Under a manipulator's arm a vertical spindle carries the whole roll-gripping tool. This part connects the spindle to the tool's square post. Heights run down from its upper face.

- Above: a 5.6 mm brake disc, then the spindle's 120 mm flange with six 11 mm holes on 96 mm, the first 30° from the post's face normal.
- M10 screws from above reach 14.4 mm below the upper face.
- The spindle's pilot, 50 mm across, reaches 4.4 mm below it. Its bore carries a cable and a hose down into the post.
- Below: post 80 × 80 × 5 mm, centred and joined for good.
- A brake housing, which does not turn with the post, starts 31 mm down, 65 mm from the axis. It can float 1.5 mm higher, and more as its pads wear.
- Load: 3.0 kN pull with 2.5 kN·m bending, if the tool's end catches while lifting.
- 12 a year, indoors.

The screw circle and the post's wall collide in plan: four of the six holes, at 41.6 mm from the centre plane, lie over the post's wall and weld. Through holes would break into them, so the threads are blind.

That sets the thickness. An M10 thread 18 mm deep needs its core drilled to about 25 mm with the point. A 30 mm head leaves 5 mm below, and ends 1 mm above the brake housing. When the housing floats up past that, it still clears the head's side by 65 - 60 = 5 mm.

The worst screw carries 4 × 2.5 / (6 × 0.096) = 17.4 kN from bending and 0.5 kN from the pull, which an M10 holds.

The head is turned from S355 bar, which welds readily to the post. It is 120 mm across to match the spindle's flange. Its 50.1 mm bore centres on the pilot and lets the lines through. The threads are cut after welding, so heat cannot distort them.

The model, in FreeCAD:

```python
"""Post head. Its lower face, on the post, is z = 0; the threads open in the upper face, at z = 30."""

import FreeCAD as App
import Part
from FreeCAD import Vector
from math import cos, radians, sin, tan

SPINDLE_FLANGE, SPINDLE_PCD, SPINDLE_PILOT = (120, 20), 96, (50, 10)
POST_HEAD_T = 30  # thick enough for blind threads over the post's wall
PITCH = {3: 0.5, 4: 0.7, 5: 0.8, 6: 1, 8: 1.25, 10: 1.5, 12: 1.75, 16: 2, 20: 2.5, 24: 3}


def polar(r, angle):
    return r * cos(radians(angle)), r * sin(radians(angle))


def circle_of(pcd, count, start=0):
    return [polar(pcd / 2, start + 360 * k / count) for k in range(count)]


def level(points, z):
    return [Vector(x, y, z) for x, y in points]


def drill(shape, d, depth, places):
    return shape.cut([Part.makeCylinder(d / 2, depth, place - Vector(0, 0, depth)) for place in places])


def tap_blind(shape, d, depth, places):
    """A thread of that depth, its core drilled three pitches on, with the drill's point."""
    core, floor = round(d - PITCH[d] + 0.01, 1) / 2, depth + 3 * PITCH[d]
    shape = drill(shape, d, depth, places)
    shape = drill(shape, 2 * core, floor, places)
    point = core * tan(radians(31))
    return shape.cut([Part.makeCone(0, core, point, place - Vector(0, 0, floor + point)) for place in places])


r, bore = SPINDLE_FLANGE[0] / 2, SPINDLE_PILOT[0] / 2 + 0.05
head = Part.makeCylinder(r, POST_HEAD_T).cut(Part.makeCylinder(bore, POST_HEAD_T))
head = head.makeChamfer(1, [e for e in head.Edges if isinstance(e.Curve, Part.Circle)])
head = tap_blind(head, 10, 18, level(circle_of(SPINDLE_PCD, 6, 30), POST_HEAD_T))

result = head
Part.show(result)
```
